Learners will later count wheel turns on a robot car with a light barrier. Each of the four gearboxes needs a disc on its inner shaft end that passes and blocks the light in turn.

- One count must be 12 mm of travel or less, on a 65 mm wheel.
- The shaft end is 5.4 mm round with flats 3.7 mm apart, and the flats are 8.3 mm long. A peg on the gearbox comes within 7.1 mm of the shaft's end.
- The deck's top is 11.5 mm below the shaft's axis. Under the shaft it has an opening 19 mm long, from 1.1 mm beyond the shaft's end to 5.5 mm behind it; the middle 6.6 mm reaches 3.9 mm further both ways.
- Screw ends nearby limit the radius to 18 mm.
- It goes on by hand, carries no load, and must not work its way off in use.
- 40,000 a year, indoors.

A 65 mm wheel rolls 204 mm a turn, so 12 mm steps need at least 18 slots. I take 20, which gives 10.2 mm. The disc is moulded in black ABS, which blocks the light.

The slots run from 7 to 10.8 mm radius and widen from 1.1 to 1.7 mm. The bars between them are equally wide, so light and dark last equally long. The slots' walls have 0.7 degrees of draft, like the bore, because straight ones would drag in the mould. This widens each slot by 0.06 mm at the face toward the gearbox. The other face keeps the widths above, and as the narrower one it bounds the light.

The disc is 25 mm across and therefore dips 1 mm into the deck's opening. If it creeps along the shaft, the opening's corners catch it by about 0.5 mm, and no clip or screw is needed. For this the rim's edge toward the shaft's end is square: a 0.4 mm round there would leave only 0.1 mm of flat face to catch.

It is 2.5 mm thick, with a 1 mm hub that lengthens the bore to 3.5 mm. A moulded bore needs draft and would grip only at its far end. So it is made 0.1 mm loose there, and four narrow straight ribs, 0.12 mm tight, crush on the shaft as it is pushed on. A 45 degree lead-in guides the flats.

CAD program (CadQuery, mm):

```python
"""Encoder disc. It carries nothing, and the opening in the deck, into which it dips, keeps it on its shaft.
The shaft's axis is z. The face on z = 0 is toward the gearbox, 3.7 mm from the shaft's end, and +z points to that end."""

from math import radians, sqrt, tan
import cadquery as cq

DRAFT = 0.7  # degrees, on the walls of the bore and the slots
DISC_D = 25
DISC_T = 2.5
DISC_HUB_D = 8.4
DISC_HUB_FLAT = 6.6
DISC_HUB_H = 1
DISC_SLOTS, DISC_SLOT_R, DISC_SLOT_W, DISC_LEAD_IN = 20, (7, 10.8), (1.1, 1.7), 0.4
SHAFT_D = 5.4
SHAFT_FLAT = 3.7
PUSH_PLAY, PUSH_FIT, RIB_LAND = 0.1, 0.12, 0.1  # the disc goes on by hand: the bore is clear of the shaft, four crush ribs grip it, and the flats carry the torque


def double_d(d, flat, z=0):
    x, y = sqrt(d**2 - flat**2) / 2, flat / 2
    return (
        cq.Workplane("XY", origin=(0, 0, z))
        .moveTo(-x, -y)
        .lineTo(x, -y)
        .threePointArc((d / 2, 0), (x, y))
        .lineTo(-x, y)
        .threePointArc((-d / 2, 0), (-x, -y))
        .close()
    )


def ribbed_bore(depth):
    """It takes the output shaft from its mouth on z = 0. The walls have draft, and a straight crush rib runs along each flat and each round side."""
    mouth = PUSH_PLAY + 2 * depth * tan(radians(DRAFT))
    bore = double_d(SHAFT_D + mouth, SHAFT_FLAT + mouth).extrude(depth, taper=DRAFT)
    for size, angle in ((SHAFT_D, 0), (SHAFT_FLAT, 90)):
        rib = (
            cq.Workplane("XY", origin=((size - PUSH_FIT) / 2, 0, 0))
            .polyline([(0, RIB_LAND / 2), (0, -RIB_LAND / 2), (1, -0.6), (1, 0.6)])
            .close()
            .extrude(depth)
        )
        for turn in (angle, angle + 180):
            bore = bore.cut(rib.rotate((0, 0, 0), (0, 0, 1), turn))
    return bore


(near, far), (narrow, wide) = DISC_SLOT_R, DISC_SLOT_W
grow = DISC_T * tan(radians(DRAFT))  # of each slot wall at z = 0, by its draft
slot = (
    cq.Workplane("XY")
    .polyline([
        (near - grow, -narrow / 2 - grow),
        (far + grow, -wide / 2 - grow),
        (far + grow, wide / 2 + grow),
        (near - grow, narrow / 2 + grow),
    ])
    .close()
    .extrude(DISC_T, taper=DRAFT)
)
slots = (
    cq.Workplane("XY")
    .polarArray(0, 0, 360, DISC_SLOTS)
    .eachpoint(lambda loc: slot.val().moved(loc))
)

disc = cq.Workplane("XY").circle(DISC_D / 2).extrude(DISC_T)  # the rim's edges stay square, to catch the deck
disc = (
    disc.cut(slots)
    .union(double_d(DISC_HUB_D, DISC_HUB_FLAT, DISC_T).extrude(DISC_HUB_H, taper=10))
    .cut(ribbed_bore(DISC_T + DISC_HUB_H))
    .cut(double_d(SHAFT_D + 0.6, SHAFT_FLAT + 0.6).extrude(DISC_LEAD_IN, taper=45))
)

result = disc
```
